The upper deck of a racing quadcopter carries the battery and closes the body over the electronics.

Datum: body centre, x forward.
- Eight pillars with M3 threads at x ±27.5 and ±71, y ±15.25.
- Two upright camera plates, 2 mm thick, each with 4 mm long tabs at x 38.5 and 59.5, y ±15. The tabs rise 1.8 mm into the deck and must not stand out above it.
- A 19 mm wide flight camera pivots at x 54.5, 16 mm below the deck. Its 15 mm lens reaches 17.2 mm from the pivot and must tilt from level to 45° up.
- A 170 g battery lies behind the camera, held by 20 mm straps. At full thrust it presses down with 9.4 N.
- Propeller discs stay outside y ±25.
- Make 3,000 a year, for outdoor use.

The battery's 9.4 N sets the strength. If all of it stood midway between pillars 55 mm apart, the moment would be 9.4 x 55/4 = 129 N mm. The narrowest section between the windows keeps about 21 mm, so 2 mm of phenolic laminate sees 129/(21 x 2²/6) = 9 MPa. That is low, and triangular windows can take out mass.

The plate is routed, 149.5 by 38 mm. The front is a fork with a 19 mm gap from x 50 forward, because the lens rim rises into the deck's level at 45°. Lengthwise slots, 2.2 mm wide and 30 and 41 mm long, let the straps sit where the battery balances. The tab slots are 4.05 by 2.1 mm. A round cutter can't leave square corners, so its reliefs lie in the long sides and the ends that locate the tabs stay flat.

The model, in FreeCAD:

```python
"""Top plate."""

import FreeCAD as App
import Part
from FreeCAD import Vector
from math import atan2, copysign, cos, tan

TOP_T = 2
STACK = 30.5
HALF = STACK / 2
END_X, MID_X = 71, 27.5  # standoffs
DECK_X, DECK_Y = 74.75, 19
M3_HOLE = 3.2
SLOT_W, CUT_R, RELIEF_R = 2.2, 0.9, 0.8
CAM_BAY = 28
CAM_PLATE_T = 2
TAB_X = (38.5, 59.5)
TAB_L = 4
TAB_SLOT = (TAB_L + 0.05, CAM_PLATE_T + 0.1)
TAB_Y = (CAM_BAY + CAM_PLATE_T) / 2
OPENING_X, OPENING_Y = 50, 9.5  # the top plate's camera opening
STANDOFF_AT = [(x, side * HALF) for x in (END_X, MID_X, -MID_X, -END_X) for side in (1, -1)]


def line(start, end):
    return Part.LineSegment(start, end).toShape()


def arc(start, middle, end):
    return Part.Arc(start, middle, end).toShape()


def outline(corners):
    """A polygon of corners (x, y, radius)."""
    points = [Vector(x, y, 0) for x, y, _ in corners]
    turns = []
    for before, point, after, corner in zip(points[-1:] + points, points, points[1:] + points[:1], corners):
        way_in, way_out = (point - before).normalize(), (after - point).normalize()
        turn = atan2(way_in.cross(way_out).z, way_in.dot(way_out))
        along = (way_in + way_out).normalize()
        left = Vector(-along.y, along.x, 0)
        radius = corner[2]
        reach = radius * abs(tan(turn / 2))
        turns.append((point - way_in * reach, point + left * copysign(radius / cos(turn / 2) - radius, turn), point + way_out * reach))
    edges = []
    for (start, middle, end), (following, _, _) in zip(turns, turns[1:] + turns[:1]):
        edges += [arc(start, middle, end), line(end, following)]
    return Part.Face(Part.Wire(edges))


def slot(length, width):
    """A lengthwise slot with round ends, centred on the origin."""
    r = width / 2
    x = length / 2 - r
    return Part.Face(Part.Wire([
        line(Vector(-x, -r, 0), Vector(x, -r, 0)),
        arc(Vector(x, -r, 0), Vector(x + r, 0, 0), Vector(x, r, 0)),
        line(Vector(x, r, 0), Vector(-x, r, 0)),
        arc(Vector(-x, r, 0), Vector(-x - r, 0, 0), Vector(-x, -r, 0)),
    ]))


def flipped(corners):
    """The mirror image across the x axis, in the order that continues the outline."""
    return [(x, -y, *r) for x, y, *r in reversed(corners) if y]


def both_sides(corners):
    return corners + flipped(corners)


TOP_TAIL = [(-DECK_X, DECK_Y, 3.75), (-DECK_X, 12.5, 2), (-DECK_X + 0.8, 10.5, 2), (-DECK_X, 8.5, 2), (-DECK_X, 4.5, 2), (-END_X, 3, 1.5)]
MIDDLE_WINDOWS = [(-50.8, 5.2, -42.6), (-34.3, 6.4, -24.2), (-16.2, 5.2, -8), (3.2, 5.2, -4.6), (14, 5.2, 22)]  # base x, half base, tip x
SIDE_WINDOWS = [[(-47.4, 6.6), (-36.6, 8.2), (-38.2, 1)], [(-29.8, 8.1), (-18.7, 8.1), (-20.3, 1.8)],
                [(-13.4, 8), (0.6, 8), (-6.4, 2.2)], [(5.6, 8.2), (16.6, 7.8), (7.4, 1.6)]]
VENT_Y, VENT_X, VENT_W = 5, (-66, -53.3), 2.4


def windows(middle, side):
    """Rounded triangles on the centre line and to both sides of it."""
    triangles = [[(x, half), (x, -half), (tip, 0)] for x, half, tip in middle] + side + [flipped(t) for t in side]
    return [outline([(x, y, CUT_R) for x, y in triangle]) for triangle in triangles]


def slot_pairs(rows, width=SLOT_W):
    """Lengthwise slots (from x, to x, y) on both sides of the centre line."""
    return [slot(end - start, width).translated(Vector((start + end) / 2, side, 0))
            for start, end, y in rows for side in (-y, y)]


def tab_slots():
    """Snug slots for the camera plates' tabs. The cutter's reliefs lie in the long sides, so that the ends stay flat."""
    length, width = TAB_SLOT
    x, y = length / 2, width / 2
    relief_x, inner_x = x - RELIEF_R, x - 2 * RELIEF_R
    profile = Part.Face(Part.Wire([
        arc(Vector(-x, -y, 0), Vector(-relief_x, -y - RELIEF_R, 0), Vector(-inner_x, -y, 0)),
        line(Vector(-inner_x, -y, 0), Vector(inner_x, -y, 0)),
        arc(Vector(inner_x, -y, 0), Vector(relief_x, -y - RELIEF_R, 0), Vector(x, -y, 0)),
        line(Vector(x, -y, 0), Vector(x, y, 0)),
        arc(Vector(x, y, 0), Vector(relief_x, y + RELIEF_R, 0), Vector(inner_x, y, 0)),
        line(Vector(inner_x, y, 0), Vector(-inner_x, y, 0)),
        arc(Vector(-inner_x, y, 0), Vector(-relief_x, y + RELIEF_R, 0), Vector(-x, y, 0)),
        line(Vector(-x, y, 0), Vector(-x, -y, 0)),
    ]))
    return [profile.translated(Vector(tab_x, side * TAB_Y, 0)) for tab_x in TAB_X for side in (1, -1)]


fork = [(OPENING_X, OPENING_Y, 3), (68, OPENING_Y, 4), (DECK_X, 12, 3), (DECK_X, DECK_Y, 3.75)]
plate = outline(both_sides(fork + TOP_TAIL)).extrude(Vector(0, 0, TOP_T))

holes = [Part.makeCylinder(M3_HOLE / 2, TOP_T, Vector(x, y, 0)) for x, y in STANDOFF_AT]

openings = slot_pairs([(-62, -32, HALF), (-23, 18, HALF)])  # for 20 mm battery straps
openings += tab_slots()
openings += slot_pairs([(VENT_X[0], -57, VENT_Y)], VENT_W)
openings += windows(MIDDLE_WINDOWS + [(37.5, 4.6, 31)], SIDE_WINDOWS + [[(23.4, 8), (34, 7), (25.6, 1)]])
upright = slot(4, 1.8).rotated(Vector(0, 0, 0), Vector(0, 0, 1), 90)
openings += [upright.translated(Vector(-71.2, y, 0)) for y in (7.6, -7.6)]

result = plate.cut(holes + [face.extrude(Vector(0, 0, TOP_T)) for face in openings])
Part.show(result)
```
